Two ends of a 15 mm wide toothed belt meet in a clamp that drives a slide, each with eight teeth lying in the clamp's grooves; this piece must keep the teeth from climbing out while the belt pulls with up to 300 N. The clamp's seat is 90 x 30 mm, with M3 threads at ±12 and ±36 mm along and ±11.5 mm across from its middle, and the belt's back stands 1.7 mm above the seat. On one axis a wall passes 12.6 mm above the seat, screw heads included, and we need 40 pieces a year.

The teeth hold the pull as long as they can't rise, so what matters is the height over the belt. A recess 1.7 mm deep, the thickness of the belt's back, runs the full length. The lid then seats on metal at both sides and the screws can't crush the belt. The recess is 16 mm wide and gives the belt 0.5 mm a side.

Two rails of 7 mm remain, with the eight 3.4 mm holes in their middle and 1.8 mm of metal on either side of each. The lid is 6 mm thick, which leaves 4.3 mm over the belt. With M3 cap heads it stands 9 mm high, 3.6 mm below the wall.

It is milled from 6061-T6. A plain plate would need no recess, but would press on the belt alone and bend at the screws.

The model, in CadQuery:

```python
"""Clamp lid."""

import cadquery as cq

BELT_BACK = 1.7
BELT_W = 15
CLAMP_L = 90
CLAMP_EDGE = 7.5
CLAMP_LID = 6
CLEAR = {3: 3.4, 4: 4.5, 5: 5.5, 6: 6.6, 8: 9, 10: 11, 16: 17.5}


def grid(dx, dy):
    """Four places, dx by dy apart."""
    return [(x, y) for x in (-dx / 2, dx / 2) for y in (-dy / 2, dy / 2)]


w = BELT_W
LID_SCREWS = grid(24, w + 8) + grid(72, w + 8)

result = (
    cq.Workplane("XY")
    .box(CLAMP_L, w + 2 * CLAMP_EDGE, CLAMP_LID, centered=(True, True, False))
    .cut(cq.Workplane("XY").box(CLAMP_L, w + 1, BELT_BACK, centered=(True, True, False)))
    .copyWorkplane(cq.Workplane("XY", origin=(0, 0, CLAMP_LID)))
    .pushPoints(LID_SCREWS)
    .hole(CLEAR[3])
)
```
